- Plain bearing between a robot finger's joint drive and the fork arm that swings on it.
- Datum: the drive's side face, z = 0, joint axis z.
- The drive's pivot is an aluminium tube of 7.97 mm outside and 7 mm bore, standing 1.8 mm out.
- The fork arm has a 9.0 mm seat from z 0.3 to 2.2, with a 0.15 mm bevel at its mouth and an 8.8 mm opening beyond it.
- A bundle of four wires passes through the pivot and rubs past its end as the joint turns; its plug must also pass.
- Movement: up to 180 degrees, at 370 degrees a second. No oiling in service.
- Load: up to 200 N across the axis for seconds.
- 1,900 a year, in dry rooms.

It has to slide dry on aluminium and be kind to wire insulation. Acetal does both, and turns quickly from rod.

The bush is a cap rather than a plain ring. Its 8 mm counterbore, 1.8 mm deep, slips over the pivot. A lip 0.3 mm thick then covers the tube's end and closes to 6.9 mm, just inside the tube's 7 mm bore. The wires touch plastic there instead of a metal edge, and the plug still has nearly the full opening.

The outside is 8.95 mm, for 0.05 mm of play in the seat, which leaves a wall of just under 0.5 mm. Between the bevels, 1.35 mm of its length bears on the seat. At 200 N the pressure is 200 / (8.95 x 1.35), about 17 MPa, and only for seconds.

At 2.1 mm long, it ends 0.1 mm short of the seat's floor. A 0.3 mm bevel helps it into the seat, but also narrows its end to 8.35 mm, which passes the 8.8 mm opening. The ledge round that opening therefore catches it on the bevel, after about 0.33 mm of float. Nearly 1.5 mm of the pivot is then still in the counterbore, so it can't wander off and needs no fixing.

The part in CadQuery (millimetres):

```python
"""Pivot bush. Caps the hollow pivot: the fork arm runs on it, and its lip keeps the wires off the metal.

Here the drive's side face lies at z = -4.8, and the pivot points to -Z.
"""

import cadquery as cq

NOSE_CABLE = -4.8
LEAD_IN = 0.3
PIVOT_D = 8
PIVOT_LENGTH = 1.8
BUSH_D, BUSH_PLAY, BUSH_BORE, BUSH_LENGTH = 9, 0.05, 6.9, 2.1

BUSH_END, BUSH_OUTSIDE = NOSE_CABLE - BUSH_LENGTH, BUSH_D - BUSH_PLAY

bush = (
    cq.Workplane("XY")
    .workplane(offset=BUSH_END)
    .circle(BUSH_OUTSIDE / 2)
    .extrude(BUSH_LENGTH)
    .faces("<Z")
    .edges()
    .chamfer(LEAD_IN)
    .faces(">Z")
    .workplane(origin=(0, 0, NOSE_CABLE))
    .cboreHole(BUSH_BORE, PIVOT_D, PIVOT_LENGTH)
)

result = bush
```
